Inside a 220 V servo motor, each slot of the stator needs a lining that keeps the coil wire off the iron.

- The core is 45 mm long with 12 slots between parallel-sided teeth 5.6 mm wide. Each slot starts 23.2 mm from the shaft axis, measured on its own middle line, and ends in a floor square to each tooth at 33.2 mm, with 0.5 mm corners, a 7 mm radius where the two halves of the floor meet, and a 2.5 mm mouth.
- An insulating plate 2 mm thick, with the same slots, lies on each end of the core.
- At least 2.5 mm of creepage from wire to iron at the ends.
- Wire is laid through the mouth by a needle. A wedge then slides in behind the mouth and must be held there.
- Class F, 155 °C; tested at 1500 V.
- Every 0.1 mm of thickness costs copper.
- Needed: 360,000 a year.

A thin sheet that follows the slot walls gives the coil most room. The liner is a 0.25 mm laminate: PET film for voltage strength between aramid papers that bring it to class F. It is cut flat on a steel-rule die, as a strip about 35 mm wide, and folded hot to the slot's section.

It is 50 mm long, so 2.5 mm stands out of the core at each end. It passes through the 2 mm end plates and, with its own thickness, gives 2.75 mm of creepage.

The two edges fold in behind the tooth tips as lips. They stop 0.1 mm short of the mouth's edge on each side, leaving a 2.7 mm opening, so the needle does not catch them. The wedge later bears on the backs of these lips.

The model, in CadQuery:

```python
"""Slot liner."""

import math
import cadquery as cq

SHEET, SHEETS, SLOTS = 0.5, 90, 12
STACK = SHEET * SHEETS
TOOTH_WIDTH, SLOT_MOUTH, SLOT_NEAR, SLOT_FLOOR, SLOT_CORNER, SLOT_FLOOR_R = 5.6, 2.5, 23.2, 33.2, 0.5, 7  # the floor is square to each tooth
LINER_THICK, LINER_OVER, LINER_LIP = 0.25, 2.5, SLOT_MOUTH / 2 + 0.1  # 2.75 of creepage from wire to iron at the ends, 2.8 under the wedge


def outline(corners, plane="XY"):
    """A closed wire through corners (x, y), or (x, y, radius) where they are rounded."""
    points, turns = [cq.Vector(c[0], c[1]) for c in corners], []
    for k, corner in enumerate(corners):
        here = points[k]
        back, on = (points[k - 1] - here).normalized(), (points[(k + 1) % len(points)] - here).normalized()
        radius, half = corner[2] if len(corner) == 3 else 0, back.getAngle(on) / 2
        reach, bulge = radius / math.tan(half), radius / math.sin(half) - radius
        turns.append([here + back * reach, here + (back + on).normalized() * bulge, here + on * reach] if radius else [here])
    start = turns[-1][-1]
    flat = cq.Workplane(plane).moveTo(start.x, start.y)
    for turn in turns:
        flat = flat.lineTo(turn[0].x, turn[0].y)
        if len(turn) == 3:
            flat = flat.threePointArc((turn[1].x, turn[1].y), (turn[2].x, turn[2].y))
    return flat.close()


HALF_PITCH = math.pi / SLOTS
LINER_LENGTH = STACK + 2 * LINER_OVER


def slot_half(x, inset=0):
    """Half the width of a slot at x along its middle line."""
    return x * math.tan(HALF_PITCH) - (TOOTH_WIDTH / 2 + inset) / math.cos(HALF_PITCH)


def slot_wall(inset=0):
    """One side of a slot that lies along +x, from under the tooth's tip to the middle of the floor."""
    near, floor = SLOT_NEAR + inset, SLOT_FLOOR - inset
    root = floor * math.cos(HALF_PITCH) + (TOOTH_WIDTH / 2 + inset) * math.sin(HALF_PITCH)
    return [(near, slot_half(near, inset), SLOT_CORNER - inset), (root, slot_half(root, inset), SLOT_CORNER - inset), (floor / math.cos(HALF_PITCH), 0, SLOT_FLOOR_R - inset)]


def both_sides(half):
    return half + [(x, -y, *radius) for x, y, *radius in half[::-1] if y]


def liner_face(inset):
    """The corners of the liner's outer or inner face, from lip to lip."""
    return both_sides([(SLOT_NEAR + inset, LINER_LIP), *slot_wall(inset)])


liner = outline(liner_face(LINER_THICK) + liner_face(0)[::-1]).extrude(LINER_LENGTH)

result = liner
```
